Wheel body for a fast line follower, 400 a year. Only the gearmotor's shaft carries it.

Measured outward from the gearhead's shoulder, which is flush with the motor housing: the gearhead is 16 mm in diameter and 13 mm long, and its 6 mm bush ends at 14.5 mm. The 3 mm shaft ends at 24.5 mm in a 0.6 mm chamfer, and its last 8 mm has a flat, 2.5 mm across. The shaft turns at up to 4,000 rpm and gives 31 mN m stalled.

A silicone tyre, 20 mm wide with a free bore of 19 mm, goes on by hand, stretched by about a tenth, and must not creep sideways. An optical head 5.8 mm wide, centred at 6.8 mm, faces the wheel in a plane 11.9 mm from the axis. It needs a smooth round surface, 1.5 to 2 mm off at the nearest, for its marks. The wheel must be removable.

Bore, tyre seat and sensing surface must run true together at 4,000 rpm, so the hub is turned from 6061-T6 bar, with sleeve, seat and pilot bore cut in one chucking.

A sleeve of 20.5 mm outside and 17.2 mm bore passes over the gearhead with 0.6 mm clear all round. It puts a bare surface 1.65 mm from the optical head.

A 10.5 mm web holds the shaft in a bore reamed 3 H7. The bore is blind: the shaft's end meets its floor and leaves the sleeve 1 mm off the housing, so nobody has to set the gap.

An M4 set screw bears on the flat, where stall torque is only about 21 N at the shaft's surface. It sits 1.5 mm below the tyre seat, hidden by the tyre. Its hole is drilled right through, which lets the tap run past the bore.

The seat is 21 mm in diameter, between 25 mm flanges that hold the tyre sideways. A 16.5 mm recess in the outer end removes about 8 g.

The part in CadQuery (millimetres):

```python
"""Hub. Axis along z, outward from the sleeve's end, which lies 1 mm outside the gearhead's shoulder; the sleeve covers the gearhead, the web has a blind bore, reamed 3 H7, for the motor's shaft."""

import cadquery as cq

SHAFT_D = 3
SHAFT_END = 24.5
HUB_GAP, HUB_L = 1, 38.5
SLEEVE_D, SLEEVE_L = 20.5, 16
FLANGE_D, FLANGE_T, SEAT_D = 25, 1, 21
RECESS_D, HUB_CHAMFER = 16.5, 0.3
SLEEVE_BORE, WEB_FROM, WEB_TO = 17.2, 14.5, 25
BORE_FLOOR, PILOT_D, REAM_SHORT = SHAFT_END - HUB_GAP, 2.8, 0.5  # the shaft's end seats on the bore's floor, which sets the running gap
SET_D = 4
SET_CORE = 3.3
SET_AT = 20
SET_TAP_DEPTH = 12.5
TYRE_W = 20
TYRE_AT = SLEEVE_L + FLANGE_T

tyre_end, reamed = TYRE_AT + TYRE_W, BORE_FLOOR - REAM_SHORT
hub = (
    cq.Workplane("XZ")
    .polyline([
        (SLEEVE_BORE / 2, HUB_CHAMFER), (SLEEVE_BORE / 2 + HUB_CHAMFER, 0),
        (SLEEVE_D / 2 - HUB_CHAMFER, 0), (SLEEVE_D / 2, HUB_CHAMFER),
        (SLEEVE_D / 2, SLEEVE_L), (FLANGE_D / 2, SLEEVE_L), (FLANGE_D / 2, TYRE_AT),
        (SEAT_D / 2, TYRE_AT), (SEAT_D / 2, tyre_end), (FLANGE_D / 2, tyre_end),
        (FLANGE_D / 2, HUB_L - HUB_CHAMFER), (FLANGE_D / 2 - HUB_CHAMFER, HUB_L),
        (RECESS_D / 2 + HUB_CHAMFER, HUB_L), (RECESS_D / 2, HUB_L - HUB_CHAMFER),
        (RECESS_D / 2, WEB_TO), (0, WEB_TO), (0, BORE_FLOOR), (PILOT_D / 2, BORE_FLOOR), (PILOT_D / 2, reamed),
        (SHAFT_D / 2, reamed), (SHAFT_D / 2, WEB_FROM + HUB_CHAMFER), (SHAFT_D / 2 + HUB_CHAMFER, WEB_FROM),
        (SLEEVE_BORE / 2, WEB_FROM),
    ])
    .close()
    .revolve(360, (0, 0, 0), (0, 1, 0))
)

# Set screw's hole: drilled through, tapped past the bore
hub = (
    hub.copyWorkplane(cq.Workplane("YZ", origin=(SEAT_D / 2, 0, SET_AT)))
    .cboreHole(SET_CORE, SET_D, SET_TAP_DEPTH, SEAT_D)
)

result = hub
```
